A sludge pump sits on a removable 5 mm plate over a welded suction box. Please design the fixed seat that this plate is screwed to.

Datum: the pump's axis, in the plane of the seat; x across, y rearward.

- Below are the box's two sides, of structural steel, 10 mm thick, with outer faces at x ±214. Its rear wall, 4 mm thick, is centred on y 140, and the hood's back stands at y −249. Both places are taken at the seat's underside; both walls lean 6° forward from square to the seat as they rise.
- The pump's plate is 510 mm wide ahead of y −135 and 428 behind y −95. Its M8 screws lie at (±64, −170), (±243, −170), (±190, −30), (±190, 120) and (±112, 124).
- The pump draws through the middle. Screw heads under its plate reach 113 mm from the axis in four directions, none beyond y 85 or −85.

Pump, hose end and sludge weigh about 72 kg. It works under water, in grit. 40 a year.

The pump comes off for service, so the seat needs threads that can be reached from above and a flat face all round.

I cut it as one ring from 8 mm S235 by laser. It welds to the box's sides, rear wall and hood, and is painted with them. One piece stays flatter than four welded strips, and has no joints for the pump to draw air or water through.

Its outline follows the pump's plate, 510 mm wide in front and 428 behind, and runs on to the hood at y −249. The window is 348 × 264 mm with 20 mm corners. It clears the screw heads under the pump and leaves the way to the inlet open.

The ten holes are drilled and tapped M8 in a jig. The plate's thickness gives them one diameter of thread, ample for 72 kg shared by ten screws. The edges are broken 0.3 mm for the hands, above and below, before the ring is welded in. That goes for the window's edges too: the laser leaves them sharp, and a hand reaches through there when the pump is off.

The part in CadQuery (millimetres):

```python
"""Deck frame."""

import math
import cadquery as cq

SIDES = (-1, 1)  # the robot's right, then its left; it drives toward -y
EDGE_BREAK = 0.3  # on cut edges that a hand meets; sheets too long for the tumbler get it from the brush, at the bench
HOOD_BACK = 115
ARM_X = 204
ARM_T = 10
PUMP_AT = (364, 13)
DECK_TILT = 6
DECK_T = 5
DECK_FRAME_T = 8
DECK_REAR = 140
DECK_HALF = 255
DECK_BOLTS = [(a * x, -170) for a in SIDES for x in (64, 243)] + [(a * 190, y) for a in SIDES for y in (-30, 120)] + [(a * 112, 124) for a in SIDES]


def deck_outline(front):
    right = [(DECK_HALF, front), (DECK_HALF, -135), (ARM_X + ARM_T, -95), (ARM_X + ARM_T, DECK_REAR)]
    return right + [(-x, y) for x, y in right[::-1]]


def make_deck_frame(edge=EDGE_BREAK):
    tilt = math.radians(DECK_TILT)
    front = (HOOD_BACK - PUMP_AT[0] + (DECK_T + DECK_FRAME_T) * math.sin(tilt)) / math.cos(tilt)
    window = cq.Workplane("XY").center(0, -26).rect(348, 264).extrude(DECK_FRAME_T).edges("|Z").fillet(20)
    part = (
        cq.Workplane("XY")
        .polyline(deck_outline(front))
        .close()
        .extrude(DECK_FRAME_T)
        .edges("|Z exc (<Y or >Y)")
        .fillet(20)
        .edges("|Z and (<Y or >Y)")
        .fillet(4)
        .cut(window)
    )
    if edge:  # outside and round the window, where a hand reaches through
        part = part.faces("<Z or >Z").edges().chamfer(edge)
    return (
        part.copyWorkplane(cq.Workplane("XY", origin=(0, 0, DECK_FRAME_T)))
        .pushPoints(DECK_BOLTS)
        .hole(8)
    )


result = make_deck_frame()
```
